- Carries a toy drone's propeller and its gear, and passes the lift to the frame.
- Datum: outer face of the lower bush's flange, z up.
- Two bronze bushes, 2.0 mm bore; outer flange faces at z 0 and 5.4.
- Gear: underside at z 5.6, so 0.2 mm of end play; round 2.0 mm bore up to z 6.0, then 1.60 mm across two flats up to z 7.5; pressed on from above.
- Propeller hub: z 7.5 to 14.0, bore 1.69 mm across flats, held by an M1 x 3 screw from above.
- Below z 0 there is a pocket at least 3.7 mm across and 4.7 mm deep.
- Lift 0.3 N, torque 2.9 mN m, up to 14,200 rpm.
- 400,000 wanted each year.

At 400,000 a year, heading from wire beats turning: it forms the lower head and both flats without cutting. C10C flows well in the die, and nickel plating keeps rust off. The journal is ground before plating and finishes at 1.96 mm, which leaves 0.04 mm in the bushes.

The head, 3 mm across and 0.6 mm thick, bears on the lower bush and takes the lift, so the gear's press fit does not. The shaft goes in from below.

The flats are 1.65 mm apart and start at z 6.0. Their shoulders stop the gear and so set the 0.2 mm of end play. The same flats drive the propeller.

The top end is tapped M1, 3.5 mm deep. At the flats the wall beside the thread is only 0.33 mm. That is ample for 0.3 N of lift, but thin for tightening the screw, so the tightening torque has to be tested.

CAD program (CadQuery, mm):

```python
"""Rotor shaft. Heights here are 24.3 more than in the brief: its z 0, the outer face of the lower bush's flange, is z 24.3."""

import cadquery as cq

BUSH_FLANGE_T = 0.5
BOSS_Z = 24.8
SHAFT_D, SHAFT_TOP = 1.96, 38.3  # runs in 2 mm bushes; the propeller's screw seats on its end
FLATS, FLATS_Z = 1.65, 30.3  # two flats key gear and propeller; the gear stops on their shoulder
COLLAR_D, COLLAR_T, COLLAR_TOP = 3, 0.6, BOSS_Z - BUSH_FLANGE_T  # the shaft's head takes the lift into the lower bush
PROP_SCREW_D = 1
TAP_DRILL, DRILL_DEPTH, TAP_DEPTH = 0.75, 4.3, 3.5


def turned(*profile):
    """A solid of revolution about z, from (radius, height) points."""
    return cq.Workplane("XZ").polyline(profile).close().revolve(360, (0, 0), (0, 1))


def shaft_profile():
    r, collar, foot = SHAFT_D / 2, COLLAR_D / 2, COLLAR_TOP - COLLAR_T
    return [(0, foot), (collar - 0.2, foot), (collar, foot + 0.2), (collar, COLLAR_TOP), (r, COLLAR_TOP), (r, SHAFT_TOP - 0.5), (r - 0.2, SHAFT_TOP), (0, SHAFT_TOP)]


flats = (
    cq.Workplane("XY", origin=(0, 0, FLATS_Z))
    .rarray(1, FLATS + SHAFT_D, 1, 2)
    .rect(SHAFT_D, SHAFT_D)
    .extrude(SHAFT_TOP - FLATS_Z)
)
floor = SHAFT_TOP - DRILL_DEPTH
bore = turned(
    (0, floor - TAP_DRILL * 0.3),
    (TAP_DRILL / 2, floor),
    (TAP_DRILL / 2, SHAFT_TOP - TAP_DEPTH),
    (PROP_SCREW_D / 2, SHAFT_TOP - TAP_DEPTH),
    (PROP_SCREW_D / 2, SHAFT_TOP),
    (0, SHAFT_TOP),
)
shaft = turned(*shaft_profile()).cut(flats).cut(bore)

result = shaft
```
